On a collet indexer, a collar swung by hand drives the spindle's ratchet. The collar closes round the spindle in two halves. The other half carries bar and pawl; this one completes the ring and covers the teeth.

Origin: spindle axis at the collar's seat, with z toward the nose. This half lies at negative y.
- It runs on a fixed dovetail land, 56 mm across at z 0 and 59 mm at z 6, and must hold the collar down on it.
- The ratchet is 58 mm across. A 68 mm spindle shoulder starts at z 21.5.
- The other half has a flat joint face at y 0, with M4 threads 10 mm deep at x ±34.5, z 11.
- The bar passes this half with its inner face at x 43.
- Hand loads only, about 1 N m, over a 95° swing.
- Chips and coolant all day.
- Yearly need: 500.

This half has to hook under a dovetail, clear a ratchet and clamp to a flat joint. It is investment cast in steel, with the joint, underside, bore and screw holes machined afterwards.

The bore copies the land with 0.1 mm of play on the diameter, then runs up at 59.1 mm past the 58 mm teeth. With a 38 mm outside radius the wall there is about 8.5 mm. The height of 21 mm leaves 0.5 mm below the spindle's shoulder. The ring's top edge is rounded 6 mm.

The screws need lugs. In the bare ring, a 4.5 mm hole at x = 34.5 mm would have only 0.4 mm of metal outside it at the screw's seat. The lugs reach 40.5 mm and make that 3.75 mm, and still pass the bar with 2.5 mm to spare.

The heads seat 8 mm from the joint, so an M4 × 16 screw has 8 mm in the other half. The lug away from the bar is 14 mm deep and sinks its screw head completely.

The model, in OpenSCAD:

```openscad
// Collar cap.

$fn = 180;
EPS = 0.01;

LAND_D = 56;  // dovetail land that keeps the collar on
LAND_H = 6;
LAND_ANGLE = 14;
LAND_TOP_D = LAND_D + 2 * LAND_H * tan(LAND_ANGLE);
COLLAR_R = 38;
COLLAR_H = 21;
COLLAR_ROUND = 6;
COLLAR_PLAY = 0.1;
LUG_X = 40.5;
LUG_NEAR = 14;
SMALL_LUG = 8;
CAP_SCREW_X = 34.5;
CAP_SCREW_Z = 11;
CAP_SEAT = 8;
CAP_HOLE = 4.5;
CAP_BORE = 7.5;

// Half section of the collar, rounded at its top outer corner.
module section(width) {
    hull() {
        square([width, COLLAR_H - COLLAR_ROUND]);
        square([width - COLLAR_ROUND, COLLAR_H]);
        translate([width - COLLAR_ROUND, COLLAR_H - COLLAR_ROUND])
            circle(COLLAR_ROUND);
    }
}

module lug(near) {
    rotate([90, 0, 0])
        linear_extrude(near)
            section(LUG_X);
}

// The outside of the cap.
module collar_blank() {
    rotate([0, 0, 180])
        rotate_extrude(angle = 180)
            section(COLLAR_R);
    mirror([1, 0, 0])
        lug(LUG_NEAR);
    lug(SMALL_LUG);
}

module collar_bore() {
    bottom_r = (LAND_D + COLLAR_PLAY) / 2;
    top_r = (LAND_TOP_D + COLLAR_PLAY) / 2;
    rotate_extrude()
        polygon([
            [0, -EPS],
            [bottom_r, -EPS],
            [bottom_r, 0],
            [top_r, LAND_H],
            [top_r, COLLAR_H + EPS],
            [0, COLLAR_H + EPS]
        ]);
}

// A stepped screw hole, from the front of the cap to its joint face.
module screw_hole() {
    rotate([-90, 0, 0]) {
        cylinder(d = CAP_BORE, h = COLLAR_R - CAP_SEAT);
        cylinder(d = CAP_HOLE, h = COLLAR_R + EPS);
    }
}

difference() {
    collar_blank();
    collar_bore();
    for (x = [-CAP_SCREW_X, CAP_SCREW_X])
        translate([x, -COLLAR_R, CAP_SCREW_Z])
            screw_hole();
}
```
